Protect a racing quadcopter's camera and give it a tilting pivot: 2,000 a year, outdoors, with sideways knocks of 12 N. The pivot is the datum, with distances along the line of sight: an 18 mm square sensor board has its front face at 1.5 mm and screw holes at ±6.6 mm both ways for 1.7 mm tapping screws that reach 3.8 mm past that face, a 14 mm round lens holder runs forward from it to 16.7 mm, a 3 mm wide microphone sits 8.1 mm above the sight line, and a rear cover closes at -2.5 mm. Bracket ears stand 26 mm apart with M2 screws on the pivot axis; the deck is 15.4 mm below it and the roof 14.6 mm above.

Board and lens holder go in from behind, so the case is a cup, open at the rear and moulded in ABS. Nearly everything draws along the line of sight, even the microphone's window; the main walls have 1 degree of draft. Only the two pivot holes need slides.

The box is 25.6 x 24.6 with 1.5 walls. Level, its top is 12.3 above the pivot, 2.3 short of the roof. The front slopes in to a barrel 16.2 across, which steadies the lens holder in a 14.2 bore.

Thin walls cannot hold a pivot thread, so a thickened cheek on each side reaches out to the 26 mm width and inward almost to the board. Its 2.92 hole takes a 3 mm brass M2 insert, set hot, which survives repeated tilting better than a thread in ABS.

Four 3.8 bosses seat the board at 1.5, with tapered pilot holes 5.6 deep for the screws.

The part in FreeCAD (millimetres):

```python
"""Camera case. The origin is the pivot, z runs forward along the line of sight, and y is up when the camera is level."""

import math
import FreeCAD as App
import Part
from FreeCAD import Vector

CAMERA_W, CASE_W, CASE_H, CASE_R, CASE_WALL, DRAFT = 26, 25.6, 24.6, 3.5, 1.5, 1
CASE_BACK, CASE_SHOULDER, CASE_NECK, CASE_FRONT, NECK_D, BARREL_D = -2.5, 6, 9.5, 16.5, 17.4, 16.2
CASE_BORE_Z = CASE_NECK - 0.8 * CASE_WALL
HOLDER_D = 14
HOLDER_PLAY = 0.2
CHEEK_W = 5
INSERT_HOLE = 2.92
CHEEK_DEPTH = 3.6
MIC_W, MIC_L, MIC_Y = 3, 2, 9.7
SENSOR_T = 1
SENSOR_Z = 0.5
SENSOR_SCREW = 6.6
BOSS_D = 3.8
BOSS_PILOT = 1.4
BOSS_DEPTH = 5.6


def pair(point):
    return [(point[0], point[1]), (-point[0], point[1])]


def square(pitch, y=0):
    return [(a * pitch / 2, y + b * pitch / 2) for a in (1, -1) for b in (-1, 1)]


def section(*points):
    """The half section of a round piece, as (radius, height)."""
    corners = [Vector(r, 0, z) for r, z in points]
    return Part.Face(Part.makePolygon(corners + corners[:1]))


def rounded_wire(x, y, r, z, center=(0, 0)):
    """A level rounded rectangle, from its half width, half height and corner radius."""
    def point(px, py):
        return Vector(center[0] + px, center[1] + py, z)

    k = r * (1 - math.sqrt(0.5))
    edges = [
        Part.LineSegment(point(-x + r, -y), point(x - r, -y)),
        Part.Arc(point(x - r, -y), point(x - k, -y + k), point(x, -y + r)),
        Part.LineSegment(point(x, -y + r), point(x, y - r)),
        Part.Arc(point(x, y - r), point(x - k, y - k), point(x - r, y)),
        Part.LineSegment(point(x - r, y), point(-x + r, y)),
        Part.Arc(point(-x + r, y), point(-x + k, y - k), point(-x, y - r)),
        Part.LineSegment(point(-x, y - r), point(-x, -y + r)),
        Part.Arc(point(-x, -y + r), point(-x + k, -y + k), point(-x + r, -y)),
    ]
    return Part.Wire([e.toShape() for e in edges])


def case_body(wall):
    """The camera's drafted box, hipped front and barrel; with a wall, the room inside them."""
    lean = (CASE_SHOULDER - CASE_BACK) * math.tan(math.radians(DRAFT))
    shoulder, neck = CASE_SHOULDER - wall * 0.6, CASE_NECK - wall * 0.8
    neck_r = HOLDER_D / 2 + 0.4 if wall else NECK_D / 2
    rows = [(CASE_BACK, CASE_W / 2 - wall, CASE_H / 2 - wall, CASE_R - wall),
            (shoulder, CASE_W / 2 - wall - lean, CASE_H / 2 - wall - lean, CASE_R - wall),
            (neck, neck_r, neck_r, neck_r - 0.3)]
    body = Part.makeLoft([rounded_wire(x, y, r, z) for z, x, y, r in rows], True, True)
    if not wall:
        barrel = section((0, neck), (BARREL_D / 2 + 0.4, neck), (BARREL_D / 2 + 0.1, neck + 0.6),
                         (BARREL_D / 2, CASE_FRONT - 0.3), (BARREL_D / 2 - 0.3, CASE_FRONT), (0, CASE_FRONT))
        body = body.fuse(barrel.revolve(Vector(0, 0, 0), Vector(0, 0, 1), 360)).removeSplitter()
    return body


def case_room():
    """What the core forms: the room and the barrel's bore, less the board's bosses and the pivot cheeks, with the pilot holes."""
    room, seat, bore, length = case_body(CASE_WALL), SENSOR_Z + SENSOR_T, (HOLDER_D + HOLDER_PLAY) / 2, CASE_FRONT - CASE_BORE_Z
    core = room.fuse(Part.makeCone(bore + length * math.tan(math.radians(DRAFT)), bore, length, Vector(0, 0, CASE_BORE_Z)))
    seats = [Vector(x, y, seat) for x, y in square(2 * SENSOR_SCREW)]
    core = core.cut([Part.makeCone(BOSS_D / 2, BOSS_D / 2 + 0.1, CASE_NECK - seat, p) for p in seats])
    core = core.fuse([Part.makeCone(BOSS_PILOT / 2 + 0.03, BOSS_PILOT / 2 - 0.03, BOSS_DEPTH, p) for p in seats])
    inset = (CASE_NECK - CASE_BACK) * math.tan(math.radians(DRAFT))
    x, y = CHEEK_DEPTH + 0.2, CHEEK_W / 2 + 0.2
    cheeks = [Part.makeLoft([rounded_wire(x, y, 1, CASE_NECK, center),
                             rounded_wire(x - inset, y - inset, 1 - inset, CASE_BACK, center)], True, True)
              for center in pair((CAMERA_W / 2, 0))]
    return core.cut(cheeks).removeSplitter()


def case_outside():
    body = case_body(0)
    x, r = -CAMERA_W / 2, CHEEK_W / 2
    profile = Part.Wire([
        Part.makeLine(Vector(x, -r, CASE_BACK), Vector(x, r, CASE_BACK)),
        Part.makeLine(Vector(x, r, CASE_BACK), Vector(x, r, 0)),
        Part.Arc(Vector(x, r, 0), Vector(x, 0, r), Vector(x, -r, 0)).toShape(),
        Part.makeLine(Vector(x, -r, 0), Vector(x, -r, CASE_BACK)),
    ])
    return body.fuse(Part.Face(profile).extrude(Vector(CAMERA_W, 0, 0))).removeSplitter()


outside, room = case_outside(), case_room()
case = outside.cut(room)
case = case.cut(Part.makeBox(MIC_W, MIC_L, CASE_NECK, Vector(-MIC_W / 2, MIC_Y - MIC_L / 2, CASE_SHOULDER - 2)))  # microphone window
insert_l = 2 * CHEEK_DEPTH + 1
case = case.cut([Part.makeCylinder(INSERT_HOLE / 2, insert_l, Vector(x - insert_l / 2, 0, 0), Vector(1, 0, 0))
                 for x in (CAMERA_W / 2, -CAMERA_W / 2)])

result = case.removeSplitter()
Part.show(result)
```
